Battery and spray tank of a farm drone are both strapped to one plate between its legs. Sizes are from the plate's centre, x across the drone.

- Two channels, 15 mm wide, run along x under the plate at y = ±67 and carry it.
- M4 screws pass through plate and channels at x = ±146 and ±156, into brackets above.
- The leg collars begin at x = ±169.
- The pack lies on top, up to 250 mm along x and 180 mm along y. The tank hangs below; its size varies from buyer to buyer.
- Straps are 25 mm webbing and must be able to run in both directions.
- Load: 220 N standing, 540 N in a hard pull-up.
- Edges must not cut straps or hands.
- Fertiliser, mud and hosing.
- 3,000 a year.

The channels do the bending, so the plate only has to spread the load and hold the straps. Aluminium 6061-T6 sheet, 2 mm thick, is laser-cut, and anodised against fertiliser.

It measures 330 × 220 mm, which leaves 4 mm to the leg collars at each end, and its corners are cut off. Sixteen slots, 62 × 5 mm, take the webbing: eight along x and eight along y. The outer ones at y = ±98 stand just outside a 180 mm pack. The slots along y are crossed by the channels, but 37 mm stays open on the inner side, enough for a 25 mm strap. The outermost, at x = ±117, lie about 5 mm under the ends of a 250 mm pack, so a strap along x has to rise from beneath it. Eight chevron cut-outs lie between them.

All edges, slots included, are chamfered by 0.3 mm on both faces, because webbing under load would fray on a laser-cut edge. The plate fits either face up and either way round; only the chevrons may then point the other way. Eight 4.5 mm holes take the screws.

CAD program (CadQuery, mm):

```python
"""Payload plate."""

import math
import cadquery as cq

EDGE_BREAK = 0.3  # on cut edges that a hand or a strap meets
M4_CLEAR = 4.5
LEG_Y = 67
PLATE_SCREWS = (146, 156)
PLATE_T = 2
PLATE_X = 165
PLATE_Y = 110
PLATE_CUT = (19, 30)
SLOT_W, SLOT_L = 5, 62
LONG_SLOTS, CROSS_SLOTS = [(117, 53), (11, 53)], [(67, 6), (67, 98)]
VEE_X, VEE_HALF, VEE_RISE, VEE_Y = 63, 28, 16, (-80, -42, 26, 64)


def vee_cutter():
    """One vee slot with round ends, its point centred on the origin."""
    r = SLOT_W / 2
    arm = math.hypot(VEE_HALF, VEE_RISE)
    dx, dy = r * VEE_HALF / arm, r * VEE_RISE / arm
    return (
        cq.Workplane("XY")
        .moveTo(0, r * arm / VEE_HALF)
        .lineTo(VEE_HALF - dy, VEE_RISE + dx)
        .threePointArc((VEE_HALF + dx, VEE_RISE + dy), (VEE_HALF + dy, VEE_RISE - dx))
        .lineTo(dy, -dx)
        .threePointArc((0, -r), (-dy, -dx))
        .lineTo(-VEE_HALF - dy, VEE_RISE - dx)
        .threePointArc((-VEE_HALF - dx, VEE_RISE + dy), (-VEE_HALF + dy, VEE_RISE + dx))
        .close()
        .extrude(PLATE_T)
    )


def payload_plate_blank():
    """The plate as cut, before its edges are broken."""
    corner = [(PLATE_X, PLATE_Y - PLATE_CUT[1]), (PLATE_X - PLATE_CUT[0], PLATE_Y)]
    half = corner + [(-x, y) for x, y in reversed(corner)]
    plate = (
        cq.Workplane("XY")
        .polyline(half + [(-x, -y) for x, y in half])
        .close()
        .extrude(PLATE_T)
        .edges("|Z")
        .fillet(6)
    )
    for slots, angle in ((LONG_SLOTS, 90), (CROSS_SLOTS, 0)):
        for x, y in slots:
            plate = plate.rarray(2 * x, 2 * y, 2, 2).slot2D(SLOT_L, SLOT_W, angle).cutBlind(PLATE_T)
    vee = vee_cutter()
    for side in (-1, 1):
        for y in VEE_Y:
            plate = plate.cut(vee.translate((side * VEE_X, y, 0)))
    for x in PLATE_SCREWS:
        plate = plate.rarray(2 * x, 2 * LEG_Y, 2, 2).circle(M4_CLEAR / 2).cutBlind(PLATE_T)
    return plate


result = payload_plate_blank().faces("|Z").edges().chamfer(EDGE_BREAK)
```
